Close the underside of a robot's cast base, which holds the waist motor, its belt and slack cables. The volume is 400 a year.

Datum: the waist axis, x forward, z up from the foot's face. The opening is a circle of about 100 mm radius, joined at the rear by a box that reaches x = −120 and y = ±82. Four bosses with M4 threads end at z = 5, at (−75, ±76) and (53, ±75). The base stands on flat steel, so nothing may come below z = 0. A window in that steel, from x = −104 to −40 and y = ±66, lets a key in from below.

Four M5 socket screws higher up, at (−90, ±52) and (−54, ±52), set the belt. A fitter must turn them from below with a 4 mm key while the plate stays on, and the places must close again afterwards. The plate carries no load beyond the cables; the hall is dry.

There is only 5 mm between the bosses and the surface under the foot. A 2 mm sheet and a button head 2.2 mm high take 4.2 mm of it; with 3 mm sheet the heads would stand 0.2 mm proud and the base would rock.

The outline follows the opening about 2 mm inside it: 98 mm radius round the axis, and back to x = −118 and y = ±80. The inner corners where circle and box meet have a 6 mm radius, which leaves about 1.3 mm to the casting's corners. The casting's walls can vary by that much without fouling the plate.

Four 4.5 mm holes take the M4 screws. Four 10 mm holes lie under the belt's screws. They pass the key, and also the 8.5 mm screw heads, and stock blanking grommets for a 2 mm panel close them. Laser cutting makes all of this in one step from S235, which is then zinc plated.

The model, in CadQuery:

```python
"""Bottom plate. x and y run from the waist axis; z = 0 is the plate's underside, 3 mm above the foot's face."""

import math
import cadquery as cq

CLEAR = {3: 3.4, 4: 4.5, 5: 5.5, 6: 6.6, 8: 9, 12: 13.5}
J1_STAGE = {"pitch": 5, "belt_teeth": 70, "wheel_teeth": 48, "pulley_teeth": 32}


def pitch_radius(pitch, teeth):
    return pitch * teeth / math.tau


def centres(pitch, belt_teeth, wheel_teeth, pulley_teeth):
    """The distance between the axes at which the belt is taut."""
    r1, r2, c = pitch_radius(pitch, wheel_teeth), pitch_radius(pitch, pulley_teeth), 100
    for _ in range(20):
        a = math.asin((r1 - r2) / c)
        c = (pitch * belt_teeth - r1 * (math.pi + 2 * a) - r2 * (math.pi - 2 * a)) / (2 * math.cos(a))
    return c


def tangent(a, b):
    """The angle of the outward normal of the line that runs from one circle (u, v, radius) of an outline to the next."""
    du, dv = b[0] - a[0], b[1] - a[1]
    return math.degrees(math.atan2(dv, du) - math.acos((a[2] - b[2]) / math.hypot(du, dv)))


def on_circle(circle, degrees):
    u, v, r = circle
    return u + r * math.cos(math.radians(degrees)), v + r * math.sin(math.radians(degrees))


COLUMN_R = 107
BASE_WALL = 8
BASE_REAR = -128
REAR_HALF = 90
KEY_HOLE = 10
J1_MOTOR_X = -centres(**J1_STAGE)
J1_PLATE_HOLES = [(J1_MOTOR_X + dx, y) for dx in (-16, 20) for y in (-52, 52)]
BOTTOM_T = 2
BOTTOM_HOLES = [(x, s * y) for x, y in ((-75, 76), (53, 75)) for s in (-1, 1)]


def outline(circles):
    """A closed run of arcs and tangents round the circles."""
    normals = [tangent(a, b) for a, b in zip(circles, circles[1:] + circles[:1])]
    path = cq.Workplane("XY")
    for k, circle in enumerate(circles):
        come, go = normals[k - 1], normals[k]
        sweep = (go - come) % 360 - 360 * (circle[2] < 0)
        start = on_circle(circle, come)
        path = path.lineTo(*start) if k else path.moveTo(*start)
        path = path.threePointArc(on_circle(circle, come + sweep / 2), on_circle(circle, go))
    return path.close()


inner = COLUMN_R - BASE_WALL - 1
rear, half = BASE_REAR + BASE_WALL + 10, REAR_HALF - BASE_WALL - 10
notch = math.sqrt((inner + 6) ** 2 - (half + 14) ** 2)
circles = [(0, 0, inner), (-notch - 1, half + 14, -6), (rear, half, 8), (rear, -half, 8), (-notch - 1, -half - 14, -6)]

result = (
    outline(circles)
    .extrude(BOTTOM_T)
    .pushPoints(BOTTOM_HOLES)
    .circle(CLEAR[4] / 2)
    .cutThruAll()
    .pushPoints(J1_PLATE_HOLES)
    .circle(KEY_HOLE / 2)
    .cutThruAll()
)
```
